An electrical cabinet is bolted to two crossbars of 30 mm square steel tube with 1.5 mm walls, and the M8 bolts pass right through them. Something inside the tube must keep its walls from caving in when a bolt is tightened to 8 kN, and must close the tube against rain at the bolt. The holes in the bar are drilled to suit, both faces of the bar must stay flat for washer and cabinet, the bars are welded and then coated, and 80 places a year need it.

The clamping force should go straight from one face of the bar to the other. A short piece of steel tube round the bolt does that, and S235 can be welded to the bar.

It is sawn to 30 mm, the full width of the bar, so it carries the load from face to face. After welding at both ends it is dressed flush; the weld also closes the bar.

The bore is 9 mm, which lets an M8 bolt through with room for error between the four holes. With a 1.5 mm wall the outside is 12 mm, so little is cut from the bar. The section is 49 mm², and 8 kN gives 162 MPa, below the yield of 235. A full-strength M8 tightening would exceed that, so the bolts are held to about 13 N m.

CAD program (CadQuery, mm):

```python
"""Bar sleeve."""

import cadquery as cq

TUBE = 30
CRUSH_D = {4: 8, 8: 12}
CRUSH_WALL = 1.5

bore = CRUSH_D[8] - 2 * CRUSH_WALL
outside = CRUSH_D[8]
height = TUBE

result = cq.Workplane("XY").circle(outside / 2).circle(bore / 2).extrude(height)
```
